- Holds two battery packs on the top plate of a drone's frame.
- Each pack measures 34 x 95 x 30 mm and weighs 200 g. They lie side by side, long sides fore and aft, with their leads at the rear.
- A 20 mm hook-and-loop strap goes round packs and tray at mid-length.
- Datum: the middle between the packs. The plate has M3 nuts 43 mm to each side and 32 mm aft.
- Two screw heads, 5.7 mm across and 1.65 mm high, stand on the plate 28 mm to each side and 37 mm forward.
- A hatch plate begins 50 mm aft of the datum and must stay free.
- Flight and landing reach 3 g, so the packs pull with up to 12 N.
- Yearly need: 50.

The hatch leaves little room behind the packs: with 0.3 mm of play and a 1.6 mm wall, the tray ends 49.4 mm aft of the datum. Printing in PA12 makes the walls, ears and pockets in one piece without a mould, which suits 50 a year.

The walls rise 12 mm above a 3 mm floor and stop the packs from sliding; the strap holds them down. It passes through 21 mm gaps in the side walls and a 1.4 mm recess under the floor, so the tray still lies flat.

Two ears take the M3 screws. Pockets 7 mm wide and 1.9 mm deep clear the screw heads beneath. The rear wall has a 22 mm gap for the leads, and two windows in the floor save material.

The model, in CadQuery:

```python
"""Battery tray."""

import cadquery as cq

M3_CLEAR = 3.4
STANDOFFS = [(i * x, j * y) for x, y in ((68, 39), (112, 65), (28, 131)) for i in (1, -1) for j in (1, -1)]
BATTERY, BATTERY_Y, BATTERY_FLOOR = (34, 95, 30), -94, 3
BATTERY_SCREWS, BELT_W = [(-43, -62), (43, -62)], 20
LOW = (True, True, False)

width, length = 2 * BATTERY[0] + 0.6, BATTERY[1] + 0.6
floor = cq.Workplane("XY", origin=(0, 0, BATTERY_FLOOR))

tray = (
    cq.Workplane("XY")
    .box(width + 3.2, length + 3.2, 15, centered=LOW)
    .edges("|Z")
    .fillet(2)
)
tray = tray.union(
    cq.Workplane("XY")
    .center(0, BATTERY_SCREWS[0][1] - BATTERY_Y)
    .slot2D(2 * BATTERY_SCREWS[1][0] + 10, 10)
    .extrude(BATTERY_FLOOR)
)
tray = (
    tray
    .cut(floor.box(width, length, 20, centered=LOW))
    .cut(floor.center(0, length / 2).box(22, 6, 20, centered=LOW))  # way for the leads
    .cut(floor.box(width + 6, BELT_W + 1, 20, centered=LOW))
    .cut(cq.Workplane("XY").box(width + 6, BELT_W + 1, 1.4, centered=LOW))  # the strap runs under the floor
)
tray = tray.cut(
    cq.Workplane("XY")
    .pushPoints([(x, y - BATTERY_Y) for x, y in BATTERY_SCREWS])
    .circle(M3_CLEAR / 2)
    .extrude(5)
)
tray = tray.cut(
    cq.Workplane("XY")
    .pushPoints([(x, y - BATTERY_Y) for x, y in STANDOFFS if y < BATTERY_Y])
    .circle(3.5)
    .extrude(1.9)  # room for screw heads
)
tray = tray.cut(
    cq.Workplane("XY")
    .pushPoints([(0, -28), (0, 28)])
    .box(36, 22, 2 * BATTERY_FLOOR)
)

result = tray
```
